Inside a servo motor's rear cover, the encoder's circuit board lies open at the back of a round metal case. A lid should protect it from wires and fingers during assembly and service.
- Datum: the case's rim, level with the board's upper side. Case 56 mm outside; board 53 across.
- Components need at least 3 mm above the board.
- A five-way header, 14.1 x 4 and 5.6 high, is centred 15 mm from the axis, at 180 degrees, with its long side along the radius. Its plug must go in with the lid on.
- Two M2.5 threads in the case, 23 mm from the axis at 90 and 270 degrees, are reached through holes in the board. The board has its own screws.
- Height at most 6 mm, as wire loops lie above.
- It must insulate, resist flame and stand a warm motor. 10,000 a year.

Because it lies over live contacts, the lid is plastic: flame-retardant PBT with 30 percent glass, injection moulded as a shallow cap.

The top and the skirt are 1.5 mm thick. The skirt is 56 mm outside, like the case, and 53 mm inside, so it stands on the metal rim around the board. There is 3.4 mm of room above the board, and the whole lid is 4.9 mm high, under the 6 mm limit.

Two tubes reach down to the board around the screws. They take the clamping force straight through, so the thin top does not bow when the screws are tightened. The lid holds nothing else, and can come off without disturbing the board.

The header passes through a 16.1 x 6 mm opening, 1 mm clear all round, and stands proud so the plug can enter. Skirt, tubes and holes taper slightly to leave the mould.

The model, in FreeCAD:

```python
"""Encoder lid. It has screws of its own, and holds nothing else."""

import math
import FreeCAD as App
import Part
from FreeCAD import Vector

M2_5_HOLE = 2.7
CASE_R = 28
POST_R, POST_D = 23, 6
LID_SCREW_ANGLES = (90, 270)
LID_ROOM, LID_T = 3.4, 1.5
HEADER_AT = (-15, 0)
HEADER = (14.1, 4, 5.6)


def polar(radius, degrees):
    return radius * math.cos(math.radians(degrees)), radius * math.sin(math.radians(degrees))


def round_piece(bottom_radius, top_radius, height, corner_radius):
    """A cone from z = 0 with its top edge rounded."""
    cone = Part.makeCone(bottom_radius, top_radius, height)
    rim = [e for e in cone.Edges if e.CenterOfMass.z > height - 0.01]
    return cone.makeFillet(corner_radius, rim)


def posts(*angles):
    return [polar(POST_R, a) for a in angles]


top, inner = LID_ROOM + LID_T, CASE_R - LID_T
lid = round_piece(CASE_R, CASE_R - 0.2, top, 1.5)
lid = lid.cut(round_piece(inner, inner - 0.15, LID_ROOM, 0.5))

for x, y in posts(*LID_SCREW_ANGLES):
    lid = lid.fuse(Part.makeCone(POST_D / 2 - 0.8, POST_D / 2 - 0.7, LID_ROOM, Vector(x, y, 0)))
    lid = lid.cut(Part.makeCone(M2_5_HOLE / 2 + 0.15, M2_5_HOLE / 2 + 0.05, top, Vector(x, y, 0)))

length, width = HEADER[0] + 2, HEADER[1] + 2
opening = Part.makeBox(length, width, LID_T,
                       Vector(HEADER_AT[0] - length / 2, HEADER_AT[1] - width / 2, LID_ROOM))
opening = opening.makeFillet(1, [e for e in opening.Edges if e.BoundBox.ZLength > LID_T / 2])
lid = lid.cut(opening)

result = lid.removeSplitter()
Part.show(result)
```
